Base of a laboratory hotplate stirrer, lifted by its sides; spills can enter. In mm from the front edge's middle on the bench (x right, y back, z up):
- M5 feet: (±67.5,13.5), (±67.5,267), meeting it at z 13.
- Cover, bringing 220 N: joint line (y,z) (0,28.2), (83.6,62), (97.6,62), (102,57.5), (257.7,57.5), (276.2,13); lip 3.8 inside a 160×280 outline; M4 threads above z 43 at (±60,100), (±60,229).
- Motor: flange z 46, body Ø52×28 below; M4 at (±23,162), (±23,208).
- Board 126×108 about (0,99), with side notches at y 100, 19 wide and in to x ±50.5; underside z 22.5; M3 at (-57.5,127), (57.5,118), (±57.5,77), (1,146), (25,146), (0,50). Its 3 W triac, face at (12.5,144,18), needs cooling.
- Rear sockets, y 257, z 36: mains x -35, 27.5×32, M3 ±20; serial x 10, 19.8×11.2, ±12.5; probe x 44, Ø15.5, ±11.1.
- Left rocker: y 208.5, z 27.5, 22×19.2.
- M4 wire screws, z 24: protective earths (-2,226), (30,222); cable clip (-48,176).
- 10,000 a year. Our aluminium foundry's dies allow two slides.

Motor, board and wires need bosses at several heights, which a folded tray lacks. Die casting in A380 gives them in one piece, and the metal floor spreads the triac's 3 W. A low pad under the triac leaves 1.5 mm for a squeezed silicone pad.

The three sockets share one plane, so one slide forms their bay and cut-outs. The second forms the rocker's sunken seat. The hand recesses in the flanks run out at the bottom and draw with the main die.

The floor is 3 mm thick. The rear wall is about 4 mm, which gives the sockets' M3 screws nearly eight turns.

The bosses under the cover are hollow from below, so short M4 screws reach z 43. Their thinnest ring is 14.2 mm over 9 mm, or 95 mm². Even all 220 N on one gives 220 / 95 = 2.3 MPa.

Two 4 mm holes under the motor drain spills. The casting is powder coated, but the tops of the two earth bosses must be masked: coating there would keep the earth wires from the metal.

The part in CadQuery (millimetres):

```python
"""Lower shell."""

import math
import cadquery as cq

WIDTH = 160
LENGTH = 280
CORNER_R = 9
WALL, DRAFT, CORE_DRAFT, BOSS_DRAFT = 3, 1, 1.5, 2.5
BASE_Z, NOSE_Z, CREST_Z, DECK_Z = 13, 32, 65.5, 61
SLOPE, CREST_R, STEP_Y, BACK_Y = 22, 20, 99, 260
SEAM, REVEAL = 3.5, 0.3  # the seam runs this far under the top; the tray stands this far in
FLANK_X, BAND_Z, BAND_Y, TOWER_Y = 68.5, 47, 18, 250
RIBS, RIB_Y, RIB_PITCH, RIB_W, RIB_H = 5, 170, 11, 3, 0.8
BAY_X, BAY_Y, BAY_WALL = 61, 257, 4  # the socket bay between the rear legs
FOOT_X = 67.5
FOOT_YS = (13.5, 267)
FOOT_STUD = 7
CASE_SCREWS, CASE_BOSS_Z = [(x, y) for x in (-60, 60) for y in (100, 229)], 43
TRAY_EARTHS = [(-2, 226), (30, 222)]
TRAY_BOSS_Z = 24
MAINS_CLIP = (-48, 176)
DRAINS, DRAIN_D = [(-12, 185), (12, 185)], 4  # in the floor under the motor
FLOOR_Z, TAN = BASE_Z + WALL, math.tan(math.radians(SLOPE))
CREST_Y = (CREST_Z - NOSE_Z) / TAN
FEET = [(x, y) for y in FOOT_YS for x in (-FOOT_X, FOOT_X)]
AXIS_Y = 185
MOTOR_Z = 46
MOTOR_HOLES = 46
MOTOR_SCREWS = [(x * MOTOR_HOLES / 2, AXIS_Y + y * MOTOR_HOLES / 2) for x in (-1, 1) for y in (-1, 1)]
MAIN_Y = 99
MAIN_Z = 22.5
MAIN_SCREWS = [(-57.5, 28), (57.5, 19), (-57.5, -22), (57.5, -22), (1, 47), (25, 47), (0, -49)]
TRIAC_AT = (12.5, 45)
TRIAC_T = 4.5
THERMAL = (13, 19, 2)
SOCKET_Z, INLET_X, SERIAL_X, PROBE_X, SWITCH_Y, SWITCH_Z = 36, -35, 10, 44, 208.5, 27.5
INLET_CUT = (27.5, 32)
INLET_LUG = 20
SERIAL_CUT = (19.8, 11.2)
SERIAL_LUG = 12.5
PROBE_CUT, PROBE_LUG = 15.5, 11.1  # DIN 41524
SWITCH_RIM = (21, 24)
SWITCH_CUT = (19.2, 22)
BAY_SCREWS = [(x + s * lug, BAY_Y, SOCKET_Z) for x, lug in ((INLET_X, INLET_LUG), (PROBE_X, PROBE_LUG), (SERIAL_X, SERIAL_LUG)) for s in (-1, 1)]
HEAT_PAD_Z = MAIN_Z - TRIAC_T - 0.75 * THERMAL[2]  # the thermal pad is squeezed by a quarter
PITCH = {3: 0.5, 4: 0.7, 5: 0.8, 10: 1.5}
CLEAR = {3: 3.4, 4: 4.5}
FLIP = cq.Location((0, 0, 0), (1, 0, 0), 180)
SWITCH = cq.Location(cq.Plane((0.5 - FLANK_X, SWITCH_Y, SWITCH_Z), (0, 0, 1), (-1, 0, 0)))


def in_bay(x):
    """On the rear wall, z pointing out of it."""
    return cq.Location(cq.Plane((x, BAY_Y, SOCKET_Z), (-1, 0, 0), (0, 1, 0)))


LOWER_TAPS = [*[(cq.Location((*at, BASE_Z)) * FLIP, 5, FOOT_STUD + 1, False) for at in FEET],
              *[(cq.Location((*at, MOTOR_Z)), 4, 8.5, True) for at in MOTOR_SCREWS],
              *[(cq.Location((*at, TRAY_BOSS_Z)), 4, 7.5, True) for at in [*TRAY_EARTHS, MAINS_CLIP]],
              *[(cq.Location((x, MAIN_Y + y, MAIN_Z)), 3, 5.5, True) for x, y in MAIN_SCREWS],
              *[(in_bay(x), 3, BAY_WALL + 1, False) for x, _, _ in BAY_SCREWS]]


def tapped(taps):
    """What drill and tap take away; under a blind thread a flat drill goes 1.5 pitches on."""
    holes = []
    for mouth, d, depth, blind in taps:
        hole = cq.Workplane().circle(d / 2).extrude(-depth)
        if blind:
            hole = hole.union(cq.Workplane().circle((d - PITCH[d]) / 2).extrude(-depth - 1.5 * PITCH[d]))
        holes.append(hole.val().moved(mouth))
    return cq.Workplane(obj=cq.Compound.makeCompound(holes))


def drafted(outline, start, end, draft):
    """A prism with that outline at height start, which narrows toward height end."""
    prism = cq.Workplane().placeSketch(outline).extrude(abs(end - start), taper=draft)
    if end < start:
        prism = prism.mirror("XY")
    return prism.translate((0, 0, start))


def bosses(places, d, tip, root, draft=BOSS_DRAFT):
    """Cones that are d across at height tip and widen toward height root."""
    r = d / 2 + abs(tip - root) * math.tan(math.radians(draft))
    cone = cq.Solid.makeCone(*((r, d / 2) if tip > root else (d / 2, r)), abs(tip - root))
    cones = [cone.moved(cq.Location((*at, min(tip, root)))) for at in places]
    return cq.Workplane(obj=cq.Compound.makeCompound(cones))


def patch(x0, x1, y0, y1, r):
    return (
        cq.Sketch()
        .push([((x0 + x1) / 2, (y0 + y1) / 2)])
        .rect(x1 - x0, y1 - y0)
        .reset()
        .vertices()
        .fillet(r)
        .reset()
    )


def plan(inset, back=LENGTH + 20):
    """The case's outline from above; the sloping back cuts it short."""
    return patch(inset - WIDTH / 2, WIDTH / 2 - inset, inset, back, CORNER_R - inset)


def under(depth):
    """All that lies deeper than depth under the case's top: panel, crest, step, deck and sloping back."""
    lean = (LENGTH - BACK_Y) / (DECK_Z - BASE_Z)
    top = [(CREST_Y, CREST_Z), (STEP_Y, CREST_Z), (STEP_Y + CREST_Z - DECK_Z, DECK_Z), (BACK_Y, DECK_Z)]
    region = (
        cq.Workplane("YZ", origin=(-WIDTH, 0, 0))
        .polyline([(-60, -60), (BACK_Y + lean * (DECK_Z + 60), -60), *top[::-1], (-60, NOSE_Z - 60 * TAN)])
        .close()
        .offset2D(-depth, "intersection")
        .extrude(2 * WIDTH)
    )
    for (y, z), r in zip(top, (CREST_R - depth, 4 - depth, 2 + depth, 4 - depth)):
        region = region.edges(cq.selectors.NearestToPointSelector((0, y, z))).fillet(max(r, 0.5))
    return region


def scoops(inset):
    """The recess under each side's band, which follows the seam and flares at 45 degrees."""
    knee = BAND_Y + (BAND_Z - BASE_Z) / TAN
    slope = math.radians(SLOPE)
    t = CREST_R * math.tan(slope / 2)  # from the knee to either end of its rounding
    reach = 20  # the flare runs this far to both sides of the case's edge
    band = (
        cq.Workplane("YZ", origin=(WIDTH / 2 - reach, 0, inset * math.sqrt(2) - reach))
        .moveTo(0, -30)
        .lineTo(LENGTH, -30)
        .lineTo(LENGTH, BAND_Z)
        .lineTo(knee + t, BAND_Z)
        .tangentArcPoint((knee - t * math.cos(slope), BAND_Z - t * math.sin(slope)), relative=False)
        .lineTo(0, BASE_Z - BAND_Y * TAN)
        .close()
    )
    flare = cq.Solid.extrudeLinear(cq.Face.makeFromWires(band.val()), cq.Vector(2 * reach, 0, 2 * reach))
    return (
        cq.Workplane(obj=flare)
        .intersect(drafted(patch(FLANK_X - inset, WIDTH / 2 + 15, -10, TOWER_Y + 2 + inset, 3 + inset), BASE_Z, CREST_Z, CORE_DRAFT))
        .mirror("YZ", union=True)
    )


def lower_room():
    """The hollow of the tray, open upward."""
    return (
        drafted(plan(REVEAL + WALL), CREST_Z + 1, FLOOR_Z, CORE_DRAFT)
        .cut(scoops(WALL - 0.05))
        .cut(drafted(patch(-BAY_X - BAY_WALL, BAY_X + BAY_WALL, BAY_Y - BAY_WALL - 0.5, LENGTH + 40, 3), BASE_Z, CREST_Z + 2, CORE_DRAFT))
        .faces("<Z").edges().fillet(1)
        .cut(drafted(patch(-WIDTH / 2, WALL + 0.1 - FLANK_X, SWITCH_Y - 17, SWITCH_Y + 17, 2), BASE_Z, SWITCH_Z + 15, CORE_DRAFT))  # wall behind the rocker's seat
    )


def cut_out(size, r):
    """A window through a wall, of that size at its narrowest; z points out of the wall."""
    w, h = size[0] / 2 + 0.2, size[1] / 2 + 0.2
    return drafted(patch(-w, w, -h, h, r), 1, -BAY_WALL - 1, 2)


def bay():
    """The socket bay with its three cut-outs, drawn out to the rear."""
    slide = (
        drafted(patch(-BAY_X - 1.5, BAY_X + 1.5, -30, 30, 1), 60, 0, CORE_DRAFT)
        .union(cut_out(INLET_CUT, 2).translate((-INLET_X, 0, 0)))
        .union(cut_out(SERIAL_CUT, 2).translate((-SERIAL_X, 0, 0)))
        .union(bosses([(-PROBE_X, 0)], PROBE_CUT, -BAY_WALL - 1, 1))
    )
    return cq.Workplane(obj=slide.val().moved(in_bay(0)))


def switch_window():
    """The rocker's sunken seat and cut-out in the left flank, drawn out sideways."""
    w, h = SWITCH_RIM[0] / 2 + 1.8, SWITCH_RIM[1] / 2 + 1.8
    slide = drafted(patch(-w, w, -h, h, 2), 50, 0, CORE_DRAFT).union(cut_out(SWITCH_CUT, 0.4))
    return cq.Workplane(obj=slide.val().moved(SWITCH))


def wells():
    """The hollows in which the case screws sit, open downward."""
    return bosses(CASE_SCREWS, 9, CASE_BOSS_Z - WALL, BASE_Z, 2).union(bosses(CASE_SCREWS, CLEAR[4], CASE_BOSS_Z, CASE_BOSS_Z - WALL, 5))


def lower_casting():
    rib = drafted(patch(FLANK_X - 1, FLANK_X + RIB_H + 0.8, -RIB_W / 2 - 0.8, RIB_W / 2 + 0.8, 1.2), BAND_Z - 7, BASE_Z + 1.5, CORE_DRAFT)
    rib = rib.mirror("YZ", union=True)
    tray = (
        drafted(plan(REVEAL), CREST_Z + 1, BASE_Z, DRAFT)
        .cut(scoops(0))
        .faces("<Z").edges().fillet(1)
    )
    for i in range(RIBS):
        tray = tray.union(rib.translate((0, RIB_Y + (i - (RIBS - 1) / 2) * RIB_PITCH, 0)))
    tray = (
        tray.cut(lower_room())
        .union(bosses(FEET, 10, BASE_Z + FOOT_STUD + 1, FLOOR_Z - 1))
        .union(bosses(MOTOR_SCREWS, 8, MOTOR_Z, FLOOR_Z - 1, CORE_DRAFT))
        .union(bosses([*TRAY_EARTHS, MAINS_CLIP], 8.5, TRAY_BOSS_Z, FLOOR_Z - 1))
        .union(bosses(MAIN_SCREWS, 6.5, MAIN_Z, FLOOR_Z - 1).translate((0, MAIN_Y, 0)))
    )
    x, y, w, h = TRIAC_AT[0], MAIN_Y + TRIAC_AT[1], THERMAL[0] / 2 + 0.8, THERMAL[1] / 2 + 0.8
    tray = tray.union(drafted(patch(x - w, x + w, y - h, y + h, 2), FLOOR_Z - 1, HEAT_PAD_Z, 10))  # takes the triac's heat
    tray = tray.union(bosses(CASE_SCREWS, 14, CASE_BOSS_Z, FLOOR_Z - 1, 2))
    for x, y in CASE_SCREWS:  # webs tie these bosses to the flanks
        x0, x1 = sorted((x - math.copysign(2, x), math.copysign(FLANK_X - 0.3, x)))
        tray = tray.union(drafted(patch(x0, x1, y - 7.5, y + 7.5, 1), FLOOR_Z - 1, CASE_BOSS_Z - WALL - 1, 2))
    return (
        tray.cut(wells())
        .cut(bosses(DRAINS, DRAIN_D, FLOOR_Z, BASE_Z, 6))
        .cut(bosses(FEET, 3, BASE_Z + FOOT_STUD + 1, BASE_Z))  # cored for the tap's drill
        .intersect(under(SEAM))
        .cut(bay())
        .cut(switch_window())
    )


result = lower_casting().cut(tapped(LOWER_TAPS))
```
